Between the hull and the removable tail of a ship-borne quadcopter runs a gap that shows the ring frame beneath. Something has to fill it and take the rubs when crews push the tail home. The datum is the gap's middle plane.

Needs:
- The hull's edge lies 8.8 mm ahead of the datum and the tail's edge 8.8 mm behind.
- The body's section there is an oval about 206 mm wide and 224 high.
- The frame's outer face lies 3.5 mm below the body's outer line all round.
- On the right, an aerial's bush of 12 mm diameter passes through in the middle plane, level and square to the aircraft's length, 75 mm below the oval's mid-height.
- Salt water, sun, and a temperature range from winter decks to summer ones.
- Yearly number: 200.

This piece carries no load but gets rubbed, soaked and sunned, which suits EPDM. I mould it as one closed ring, so there is no joint to lift, and it can be stretched over the frame and bonded there.

It is 16 mm wide in a gap of 17.6, which leaves 0.8 mm to each painted edge. The inside follows the frame's face at 0.05 mm, which leaves room for a thin film of glue. The outside stands 0.5 mm above the body's line: a hand or a strap sliding along meets rubber before it meets the edges of the shells. That makes the ring just under 4 mm thick, soft enough to follow small errors of the frame.

The aerial's hole is 12 mm, the same as the bush, so the rubber closes round it. It is cut in a jig after moulding, because its level axis runs at a slant through the curved wall.

CAD program (FreeCAD, mm):

```python
"""Band, drawn where it sits on the aircraft: nose toward +x, left toward +y, z up.

The datum, the gap's middle plane, is x = -187; the oval's mid-height there is about z = 171.
"""

import math
import FreeCAD as App
import Part
from FreeCAD import Vector

TAIL_TIP, NOSE_TIP = (-396, 170), (206, 184)
SPINE = [TAIL_TIP, (-384, 202), (-357, 232), (-328, 254), (-290, 268), (-237, 278), (-180, 283), (-90, 286), (0, 286), (70, 281), (115, 270), (157, 252), (185, 233), (200, 211), NOSE_TIP]
KEEL = [TAIL_TIP, (-387, 150), (-357, 136), (-299, 110), (-237, 82), (-183, 57), (-131, 40), (-80, 32), (-25, 33), (20, 39), (52, 46), (74, 54), (86, 67), (93, 86), (100, 103), (112, 116), (130, 121), (155, 124), (178, 128), (194, 138), (203, 158), NOSE_TIP]
FLANK = [(TAIL_TIP[0], 0), (-384, 27), (-357, 46), (-292, 76), (-237, 93), (-183, 104), (-130, 110), (-70, 112), (0, 110), (66, 103), (120, 90), (160, 72), (190, 45), (NOSE_TIP[0], 0)]
WATERLINE = [TAIL_TIP, (-357, 183), (-299, 187), (-237, 180), (-183, 170), (-80, 159), (0, 160), (66, 165), (130, 175), NOSE_TIP]  # where it is widest
SKIN = 1.5
FOAM_FITTED = 2
BAND_AFT, BAND_FORE, BAND_PROUD = -195, -179, 0.5
FRAME_OUT = SKIN + FOAM_FITTED  # how far the frame's outer face lies below the skin
AERIAL_X = -187
AERIAL_Z = 96
AERIAL_BUSH_D = 12
AERIAL_BUSH_LONG = 23
AERIAL_OUT = 85


def clamped_spline(points, start, end):
    """A cubic spline through points, by chord length, with start and end as its end derivatives."""
    spans = [(b - a).Length for a, b in zip(points, points[1:])]
    slopes = [(b - a) * (1 / h) for a, b, h in zip(points, points[1:], spans)]
    tangents = [start] + slopes[1:] + [end]
    # solve for equal curvature on both sides of every inner point
    for _ in range(60):
        for i in range(1, len(points) - 1):
            g, h = spans[i - 1], spans[i]
            pull = (slopes[i - 1] * h + slopes[i] * g) * 3
            tangents[i] = (pull - tangents[i - 1] * h - tangents[i + 1] * g) * (0.5 / (g + h))
    poles, knots = [points[0]], [0.0]
    for i, h in enumerate(spans):
        poles += [points[i] + tangents[i] * (h / 3), points[i + 1] - tangents[i + 1] * (h / 3)]
        knots.append(knots[-1] + h)
    poles.append(points[-1])
    mults = [4] + [2] * (len(points) - 2) + [4]
    curve = Part.BSplineCurve()
    curve.buildFromPolesMultsKnots(poles, mults, knots, False, 3)
    return curve


def fair_line(points, turn):
    """Close points and directions along a spline. turn: 1 or -1 if it leaves the tail tip upward or downward, else 0."""
    points = [Vector(x, v, 0) for x, v in points]
    if turn:
        curve = clamped_spline(points, Vector(0, turn, 0), Vector(0, -turn, 0))
    else:
        curve = Part.BSplineCurve()
        curve.interpolate(points)
    length = curve.length()
    line = []
    for k in range(801):
        p, t = curve.getD1(curve.parameterAtDistance(length * k / 800, curve.FirstParameter))
        t.normalize()
        line.append((p, t))
    return line


SPINE_LINE = fair_line(SPINE, 1)
KEEL_LINE = fair_line(KEEL, -1)
FLANK_LINE = fair_line(FLANK, 1)
WATERLINE_LINE = fair_line(WATERLINE, 0)


def inset_line(line, turn, inset):
    return [(p.x + turn * inset * t.y, p.y - turn * inset * t.x) for p, t in line]


def along(line, x, turn=0, inset=0):
    """The value of a fair line at x."""
    line = inset_line(line, turn, inset)
    k = next(i for i in range(1, len(line)) if line[i][0] >= x)
    (x0, v0), (x1, v1) = line[k - 1], line[k]
    return v0 + (v1 - v0) * (x - x0) / (x1 - x0)


def skin_point(x, angle, inset=0):
    """A point of the fuselage's oval section, angle degrees from the spine toward the left."""
    top, low, half = along(SPINE_LINE, x, 1, inset), along(KEEL_LINE, x, -1, inset), along(FLANK_LINE, x, 1, inset)
    sin, cos, middle = math.sin(math.radians(angle)), math.cos(math.radians(angle)), (top + low) / 2
    return Vector(x, half * sin, middle + (top - middle) * cos + (along(WATERLINE_LINE, x) - middle) * sin ** 2)


def skin(aft, fore, inset=0):
    """The solid fuselage between two stations, inset under its skin."""
    xs = [aft, *(x for x, _ in inset_line(KEEL_LINE, -1, inset) if aft + 0.02 < x < fore - 0.02), fore]
    count = min(max(len(xs) // 6, 3), 32)
    stations = [xs[round(k * (len(xs) - 1) / count)] for k in range(count + 1)]
    sections = []
    for x in stations:
        section = Part.BSplineCurve()
        section.interpolate(
            Points=[skin_point(x, 180 + 22.5 * k, inset) for k in range(16)],
            PeriodicFlag=True,
            Parameters=[float(k) for k in range(17)],
        )
        sections.append(Part.Wire([section.toShape()]))
    return Part.makeLoft(sections, True, False, False, 8)


def band_outside():
    return skin(BAND_AFT, BAND_FORE, -BAND_PROUD)


def band_inside():
    return skin(BAND_AFT - 1, BAND_FORE + 1, FRAME_OUT - 0.05)


band = band_outside().cut(band_inside())
aerial_bush = Part.makeCylinder(AERIAL_BUSH_D / 2, AERIAL_BUSH_LONG, Vector(AERIAL_X, -AERIAL_OUT, AERIAL_Z), Vector(0, 1, 0))
band = band.cut(aerial_bush)

result = band
Part.show(result)
```
